- Job: the outer skin over seven keys on a laboratory power supply. Users press the keys through it with wet gloves, must see them, and drip salt buffer on it.
- Sizes in mm; x from the supply's middle, y rearward from its front wall.
- Seat: a recess 0.4 deep, x ±127.2, y 12.8 to 76.2, less a bay at x ±63.3 behind y 39.2. Corner radii are 1.2 in front, 9.2 at the rear and 12.8 in the bay.
- A spacer 0.25 thick, adhesive on both faces, fills the recess under the film and bonds it to the housing. It has holes of 18.5 over six keys and 15.5 over one. Nothing may stand above the recess's edge.
- The keys have crowned tops, 0.05 below the film, and travel 0.25. A press reaches 4.5 N.
- Yearly need: 3,000. Room temperature is 4 to 35 °C.

Buffer must not get past the keys, yet each must move by 0.25. Keys that came through holes would need a gap all round, and buffer would run down it. So the film has no holes at all, and the keys work by bending it. The adhesive spacer seals it round the edge.

It is clear polyester, 0.15 thick, which with the 0.25 spacer fills the 0.4 recess flush. No edge stands up for a glove to catch.

The bending is slight. At full travel the middle dips 0.05 + 0.25 = 0.30. Over the smallest hole, 7.75 in radius, the film stretches by about 0.5 x (0.30 / 7.75)² = 0.07%. Polyester springs back from that.

The outline is 254 x 63 with a bay 127 wide cut from the rear, and stays 0.2 inside the recess all round, so the film drops in without buckling. With only an outline to cut, one stroke of a steel-rule die makes it.

The model, in CadQuery:

```python
"""Key film."""

import cadquery as cq

DEPTH = 79
POD_R = 12
FILM = 0.15
KEY_FILM_X, KEY_FILM_Y, KEY_FILM_R, KEY_FILM_CUT = 127, (13, 76), (1, 9), (63.5, 39)

cutout = (
    cq.Workplane("XY", origin=(0, KEY_FILM_CUT[1], 0))
    .box(2 * KEY_FILM_CUT[0], 2 * DEPTH - KEY_FILM_CUT[1], FILM, centered=(True, False, False))
    .edges("|Z")
    .fillet(POD_R + 1)
)

film = (
    cq.Workplane("XY", origin=(0, KEY_FILM_Y[0], 0))
    .box(2 * KEY_FILM_X, KEY_FILM_Y[1] - KEY_FILM_Y[0], FILM, centered=(True, False, False))
    .edges("|Z").edges("<Y")
    .fillet(KEY_FILM_R[0])
    .edges("|Z").edges(">Y")
    .fillet(KEY_FILM_R[1])
    .cut(cutout)
)

result = film
```
